This upright post joins a plastic hand grip to the flat lever of a pod opener. Heights are from the lever's upper face.
- Lever: aluminium bar, 18 mm wide and 6 mm thick. An M6 countersunk screw comes up through it and reaches 10 mm above its face.
- Grip: 22 mm wide at its foot, which should stand 5 to 10 mm above the lever. From the foot up, its bore is plain, 12.1 mm wide, for 14 mm, then threaded M12; it ends at 45 mm.
- A set screw in the grip, 10 mm above its foot, presses on the post from the side.
- Someone may pull the grip with 200 N against the lever's stop. The pull acts 57 mm above the lever.
- Fitters work with hand tools, and must be able to tighten the M6 screw before the grip is on.
- Wiped with dilute isopropanol.
- One per opener, 100 openers a year.

The pull tries to tip the post off the lever. Its collar is therefore 18 mm wide, the full width of the bar. Tipping about the collar's edge, which a chamfer brings in to 8.5 mm, loads the M6 screw with 200 × 57 / 8.5 = 1,340 N, about 67 MPa over its 20 mm² section.

Above the 8 mm high collar, which carries the grip's foot, stands a 12 mm stud, 38 mm long. Its lowest 12 mm are plain: they sit in the plain mouth of the grip's bore, and give the set screw a smooth seat. The M12 thread begins above. At its root the pull gives at most 200 × (57 − 20) / (π × 9.85³ / 32) = 79 MPa.

The post is turned from stainless steel 303, which cuts and threads well and stands the wiping, and is then blackened. The M6 hole is 14 mm deep. A slot of 1.6 mm across the top takes a screwdriver, which holds the post while its screw is tightened.

The model, in build123d:

```python
"""Grip spindle."""

from build123d import *

ARM_W = 18
COLLAR_D, COLLAR_H = ARM_W, 8
GRIP_M = 12
GRIP_STUD = 38
SPINDLE_M, SPINDLE_DEEP, SPINDLE_SLOT, SPINDLE_SLOT_DEEP = 6, 14, 1.6, 2.5
EDGE = 0.5
UP = (Align.CENTER, Align.CENTER, Align.MIN)
DOWN = (Align.CENTER, Align.CENTER, Align.MAX)

with BuildPart() as spindle:
    Cylinder(COLLAR_D / 2, COLLAR_H, align=UP)
    chamfer(spindle.edges().filter_by(GeomType.CIRCLE), EDGE)
    Cylinder(GRIP_M / 2, COLLAR_H + GRIP_STUD, align=UP)
    chamfer(spindle.edges().group_by(Axis.Z)[-1], 0.1 * GRIP_M)
    Hole(SPINDLE_M / 2, SPINDLE_DEEP)
    with Locations((0, 0, COLLAR_H + GRIP_STUD)):  # a screwdriver holds it while its screw is tightened
        Box(GRIP_M, SPINDLE_SLOT, SPINDLE_SLOT_DEEP, align=DOWN, mode=Mode.SUBTRACT)

result = spindle.part
```
